On a lathe spindle with an A2-6 nose, one small part keys the chuck to the spindle, so that the chuck's screws needn't carry the torque.
- Spindle: a pocket of 19.05 mm diameter, 10 mm deep from the nose face, with an M8 thread in the middle of its floor; its centre lies 66.7 mm from the spindle's axis
- Chuck: its standard A2-6 hole drops over the part and takes 6 mm of it; nothing may stand out further
- Load: the full 70 N m of the spindle, in either direction
- It stays in the spindle when chucks are changed, and can be replaced
- Flood coolant around the nose
- 300 a year

What is asked for is a short shear pin that a screw holds in its pocket. It is round, so I turn it from C45 bar and part it off.

The diameter of 19.03 mm leaves 0.02 mm in the pocket, so it goes in by hand and has hardly any play when the torque reverses. Of its 16 mm length, 10 sit in the spindle and 6 in the chuck. A 1 mm chamfer on the outer end guides the chuck on.

The M8 screw's head lies in a 14.5 mm counterbore, 9 mm deep. The head is 8 mm high, so it stays 1 mm below the end. That makes the button a tube where it is sheared, with 119 mm² of steel. The torque gives 70 / 0.0667 = 1,050 N, or 9 MPa, so C45 needs no hardening for strength. Below the head 7 mm of floor remain.

CAD program (build123d, mm):

```python
"""Drive button. A2-6. Its inner end, on the pocket's floor, lies on z = 0; the spindle's nose face is at z = 10"""

from build123d import *

CLEAR = {5: 5.5, 6: 6.6, 8: 9, 10: 11, 12: 13.5, 16: 17.5}
COUNTERBORE = {5: 10, 6: 11, 8: 14.5, 10: 17.5, 12: 20}
BUTTON = (19.03, 16)
BUTTON_GRIP = 7
CUT = Mode.SUBTRACT


def outline(points, radius=0):
    """A polygon; a third number after a corner is its own radius."""
    with BuildSketch() as shape:
        Polygon(*[p[:2] for p in points], align=None)
        for p in points:
            if r := p[2] if len(p) > 2 else radius:
                fillet(shape.vertices().sort_by_distance((*p[:2], 0))[0], r)
    return shape.sketch


def turned(points):
    """A profile of radius and z, revolved about z."""
    with BuildPart() as body:
        with BuildSketch(Plane.XZ):
            add(outline(points))
        revolve(axis=Axis.Z)
    return body.part


def round_bar(diameter, z0, z1, mode=Mode.ADD):
    with Locations((0, 0, (z0 + z1) / 2)):
        Cylinder(diameter / 2, abs(z1 - z0), mode=mode)


def bore(diameter, z0, z1):
    round_bar(diameter, z0, z1, CUT)


def groove(inner, outer, z0, z1):
    add(turned([(inner / 2, z0), (outer / 2, z0), (outer / 2, z1), (inner / 2, z1)]), mode=CUT)


def rim(d, z0, z1, start=0, end=0):
    """Radius and z of one step of a profile, with its chamfers; in a bore these are negative."""
    r = d / 2
    return [*[(r - start, z0)] * bool(start), (r, z0 + abs(start)), (r, z1 - abs(end)), *[(r - end, z1)] * bool(end)]


def lathe_work(outside, inside=None, grooves=()):
    """Revolves what lies between two profiles that rise along z, and cuts the grooves."""
    add(turned(outside + (inside or [(0, outside[0][1]), (0, outside[-1][1])])[::-1]))
    for size in grooves:
        groove(*size)


def screw_holes(places, d, grip, sunk=0):
    """Clearance holes down -z from where the heads bear, and counterbores above."""
    with Locations(*places):
        bore(CLEAR[d], -grip, 0)
        if sunk:
            bore(COUNTERBORE[d], 0, sunk)


BUTTON_OUTSIDE = rim(BUTTON[0], 0, BUTTON[1], 0.5, 1)

with BuildPart() as button:
    lathe_work(BUTTON_OUTSIDE)
    screw_holes([Pos(0, 0, BUTTON_GRIP)], 8, BUTTON_GRIP, BUTTON[1])

result = button.part
```
